Opened for service, our underwater instrument's chassis stands upright on this part on a bench or a wet deck. It is tall and narrow, and it mustn't tip at 10°. By my estimate that takes at least 1.5 kg in this part, as low as possible, and the widest stance the housing allows.

Datum: the chassis axis at table level. The housing's bore is 188 mm. Two legs come down to z = 22 at x = ±81.5, y = 22 mm. They are 9 × 10 mm in section, with M4 holes 10 mm deep in their ends. Reagent hoses dip into the middle, down to z = 10 and out to 68 mm from the axis.

Everything above weighs about 14.6 kg. Nothing may stick out underneath.

Weight low down is the point, so this is a steel dish: 2.3 kg, with its centre of gravity 8 mm above the table. The same shape in aluminium would weigh 0.8 kg and miss the 1.5 kg.

It is 180 mm across, which leaves 4 mm all round in the bore. The rim rises to 22 mm to meet the legs. It is 16 mm wide, so it carries their section and adds weight at the edge. Inside, the floor is 6 mm thick and the dish at least 142 mm across, which clears the hoses by 3 mm on the radius and 4 mm below.

It is round, so it is turned from plate. Two M4 × 30 countersunk screws come up through the rim and reach 8 mm into the legs. Their heads lie flush, so the foot stands flat. The holes are drilled and countersunk in a jig. Powder coating protects the steel on a wet deck.

CAD program (OpenSCAD, mm):

```openscad
// Foot. Steel, as the open chassis stands on it and must not tip at 10 degrees.

$fn = 96;

CLEARANCE = 4.5;   // M4
COUNTERSINK = 9.2; // for ISO 10642
EDGE = 0.5;
FOOT_D = 180;
FOOT_H = 22;
FOOT_BORE = 148;
FOOT_FLOOR = 6;
FOOT_STEP = [142, 12];
LEG_X = 81.5;
LEG_Y = 22;
FOOT_SCREWS = [[LEG_X, LEG_Y, 0], [-LEG_X, LEG_Y, 0]];
eps = 0.01;

// Revolves a profile of [diameter, z] about the z axis.
module turned(profile) {
    rotate_extrude($fn = 360)
        polygon([for (p = profile) [p[0] / 2, p[1]]]);
}

// A through hole for a countersunk screw, its head at z = 0.
module countersink_hole(d, head_d, depth) {
    sink = (head_d - d) / 2; // 90 degrees
    translate([0, 0, -eps]) {
        cylinder(d = d, h = depth + 2 * eps);
        cylinder(r1 = head_d / 2 + eps, r2 = d / 2, h = sink + eps);
    }
}

step_d = FOOT_STEP[0];
step_z = FOOT_STEP[1];

difference() {
    turned([
        [0, 0],
        [FOOT_D - 2 * EDGE, 0],
        [FOOT_D, EDGE],
        [FOOT_D, FOOT_H - EDGE],
        [FOOT_D - 2 * EDGE, FOOT_H],
        [FOOT_BORE + 2 * EDGE, FOOT_H],
        [FOOT_BORE, FOOT_H - EDGE],
        [FOOT_BORE, step_z],
        [step_d, step_z],
        [step_d, FOOT_FLOOR],
        [0, FOOT_FLOOR]
    ]);
    for (p = FOOT_SCREWS)
        translate(p)
            countersink_hole(CLEARANCE, COUNTERSINK, FOOT_H);
}
```
